- Sits between a robot's tool face and a welding torch's bracket, and gives the welder a key pad. Datum: the tool face.
- Tool face: 63 mm spigot standing 6.5 mm high, four M6 on a 50 mm circle at 45°, one 6 mm pin hole on the same circle at 0°.
- Far end: a cover plate, 82 mm across, with a 61.92 mm register 2 mm deep and four M5 screws on a 72 mm circle at 45°.
- Key pad: flat, self-adhesive, 27.4 x 57.4 mm, long side along the axis, facing 0°. Its lead is 4.5 mm thick and comes in through an M8 gland.
- Peak torque 56 N m; spatter and gloves.
- Make 3,000 a year.

The key pad sets the length: its 58 mm pocket starts at the tool face, and 8 mm of full ring remains beyond it, so the body stands 66 mm high. A hollow turned cup in 6061 does the rest and leaves room inside for the lead.

An 8 mm floor takes the M6 screws and a reamed 6 mm hole for the pin. A skirt reaches 6 mm back over the spigot and centres the part with its 63.1 mm bore. The wall is 10 mm thick, from 62 to 82 mm, so the M5 threads on 72 mm keep 2.5 mm of metal on each side.

The pocket is milled flat into this wall and leaves at least 5.5 mm behind the pad, with an 8 mm hole for its wires. The gland's thread has a 12 mm spot face at 115°, out of the keys' way. Anodising resists wear.

The part in FreeCAD (millimetres):

```python
"""Button adapter."""

import FreeCAD as App
import Part
from FreeCAD import Vector
from math import cos, radians, sin, tan

LEAD = 0.5
FACE_SPIGOT = 63
FACE_CIRCLE = 50
FACE_ANGLES = (45, 135, 225, 315)
ADAPTER_R = 41
ADAPTER_BORE = 31
ADAPTER_H = 66
ADAPTER_FLOOR = 8
CAP_SCREW_R = 36
KEYPAD, KEYPAD_CORNER, KEYPAD_Z, KEYPAD_X, GLAND_ANGLE, GLAND_Z = (28, 58), 4.5, 29, 36.5, 115, 15
PITCH = {2: 0.4, 3: 0.5, 4: 0.7, 5: 0.8, 6: 1, 8: 1.25, 20: 1.5}
CLEAR = {2: 2.4, 3: 3.4, 4: 4.5, 5: 5.5, 6: 6.6, 8: 8.5}


def polar(r, angle, z=0):
    return Vector(r * cos(radians(angle)), r * sin(radians(angle)), z)


def slope(angle):
    return tan(radians(angle))


def turned(points):
    """A solid of revolution about Z from corners (x, z)."""
    corners = [Vector(x, 0, z) for x, z in points]
    face = Part.Face(Part.makePolygon(corners + corners[:1]))
    return face.revolve(Vector(0, 0, 0), Vector(0, 0, 1), 360)


def tapped(d, depth):
    """A blind hole down from the origin, with thread d to that depth."""
    r, core = d / 2, (d - PITCH[d]) / 2
    drilled = depth + 2 * PITCH[d]
    return turned([(0, 0), (r, 0), (r, -depth), (core, -depth), (core, -drilled), (0, -drilled - core * slope(20))])


def button_adapter_section():
    spigot = FACE_SPIGOT / 2 + 0.05
    return [
        (-10, 0),
        (-spigot, 0),
        (-spigot, -6 + LEAD),
        (-spigot - LEAD, -6),
        (-ADAPTER_R + LEAD, -6),
        (-ADAPTER_R, -6 + LEAD),
        (-ADAPTER_R, ADAPTER_H - LEAD),
        (-ADAPTER_R + LEAD, ADAPTER_H),
        (-ADAPTER_BORE - LEAD, ADAPTER_H),
        (-ADAPTER_BORE, ADAPTER_H - LEAD),
        (-ADAPTER_BORE, ADAPTER_FLOOR),
        (-10, ADAPTER_FLOOR),
    ]


def button_adapter_holes():
    holes = [Part.makeCylinder(CLEAR[6] / 2, ADAPTER_FLOOR, polar(FACE_CIRCLE / 2, a)) for a in FACE_ANGLES]
    holes.append(Part.makeCylinder(6 / 2, ADAPTER_FLOOR, polar(FACE_CIRCLE / 2, 0)))
    screw = tapped(5, 12)
    holes += [screw.translated(polar(CAP_SCREW_R, a, ADAPTER_H)) for a in FACE_ANGLES]
    # gland thread, with its counterbore; both start 1 outside the wall
    mouth, way = polar(ADAPTER_R + 1, GLAND_ANGLE, GLAND_Z), polar(-1, GLAND_ANGLE)
    gland = Part.makeCylinder(8 / 2, 11 + 1, mouth, way)
    head = Part.makeCylinder(12 / 2, 1 + 1, mouth, way)
    holes.append(gland.fuse(head))
    return holes


KEYPAD_WAY = Part.makeCylinder(8 / 2, 7, Vector(KEYPAD_X, 0, KEYPAD_Z), Vector(-1, 0, 0))


def make_button_adapter():
    adapter = turned(button_adapter_section())
    pocket = Part.makeBox(6, KEYPAD[0], KEYPAD[1], Vector(KEYPAD_X, -KEYPAD[0] / 2, KEYPAD_Z - KEYPAD[1] / 2))
    pocket = pocket.makeFillet(KEYPAD_CORNER, [e for e in pocket.Edges if e.BoundBox.XLength > 1])
    adapter = adapter.cut(pocket)
    return adapter.cut(button_adapter_holes() + [KEYPAD_WAY])


result = make_button_adapter()
Part.show(result)
```
